Wires leave a hollow steel motor shaft through a slot milled across its 24 mm collar, and vibration would chafe them on the edges. I need a guard for each of the slot's two mouths, so 40,000 a year.

The slot is 10.4 mm round the shaft and 11 mm along it, with 3.5 mm corner radii. Taking the shaft's axis as datum, it runs from the collar's surface at 12 mm in to a 10 mm bore. Only 1 mm of collar is left beyond each end of the slot, and a hub stands against one of those ends. Through one mouth pass three leads of 2.4 mm, spread over 7.9 mm; through the other, one cable of 4 mm. The guard is put in by hand from outside and must not drop into the bore. Nothing pulls on it. It sits next to a warm winding.

The leads need 7.9 mm of a 10.4 mm slot, so the wall has to be thin. I take 0.7 mm with 0.1 mm of play all round, which leaves an opening 8.8 mm wide. PA6 flows into that wall, insulates, and stays tough beside a warm winding.

A flange 0.8 mm thick stops the bush on the collar. It overhangs the slot by 0.7 mm, within the 1 mm of collar that is left, so it stays clear of the hub. The body reaches 6.8 mm inward and ends 5.2 mm from the axis, just short of the bore, where it can't catch a lead being threaded. That leaves one steel edge bare: the rim where the bore opens into the slot, over which the leads turn on their way out. The bush stops 0.2 mm short of it at the middle lead and 1.0 mm short at the outer two. A longer bush would reach into the bore and crowd the leads, so I ask the shaft's designer to round that rim by 0.3 mm, like the bush's own inner rims, through the slot and before the bushes go in. The rounding runs at most 0.1 mm under the bush's end, so the bush keeps its seat and its length.

Outside and inside taper by about 0.6° so that the moulding leaves cavity and core. Both inner rims are rounded by 0.3 mm, since the wires bear there too. With no pull on it, a little glue holds it.

The part in CadQuery (millimetres):

```python
"""Slot bush. Keeps the leads off the steel edges at the wire slot's mouth; its flange lies on the shaft's collar at Z0."""

from math import radians, tan
import cadquery as cq

WIRE_SLOT_W, WIRE_SLOT_Z, WIRE_SLOT_R = 10.4, (-17, -6), 3.5
SLOT_BUSH_L, SLOT_BUSH_WALL, SLOT_BUSH_FLANGE, SEAT_PLAY = 6.8, 0.7, 0.8, 0.1


def lean(height, angle):
    """How far a drafted wall moves over its height."""
    return height * tan(radians(angle))


def slot_bush_outline(inset, z):
    """The wire slot's outline, drawn in all round, at a height along the bush."""
    outline = (
        cq.Sketch()
        .rect(WIRE_SLOT_W - 2 * inset, WIRE_SLOT_Z[1] - WIRE_SLOT_Z[0] - 2 * inset)
        .vertices()
        .fillet(WIRE_SLOT_R - inset)
        .reset()
    )
    return outline.moved(cq.Location((0, 0, z)))


taper, bore = lean(SLOT_BUSH_L, 0.6), SEAT_PLAY + SLOT_BUSH_WALL
flange = cq.Workplane("XY").placeSketch(slot_bush_outline(-SLOT_BUSH_WALL, 0)).extrude(SLOT_BUSH_FLANGE)
outside = (
    cq.Workplane("XY")
    .placeSketch(slot_bush_outline(SEAT_PLAY, 0), slot_bush_outline(SEAT_PLAY + taper, -SLOT_BUSH_L))
    .loft(ruled=True)
)
inside = (
    cq.Workplane("XY")
    .placeSketch(slot_bush_outline(bore, SLOT_BUSH_FLANGE), slot_bush_outline(bore + 1.1 * taper, -SLOT_BUSH_L))
    .loft(ruled=True)
)
bush = flange.union(outside).cut(inside)
ends = bush.faces("<Z or >Z").vals()
mouths = [edge for end in ends for wire in end.innerWires() for edge in wire.Edges()]

result = bush.newObject(mouths).fillet(0.3)
```
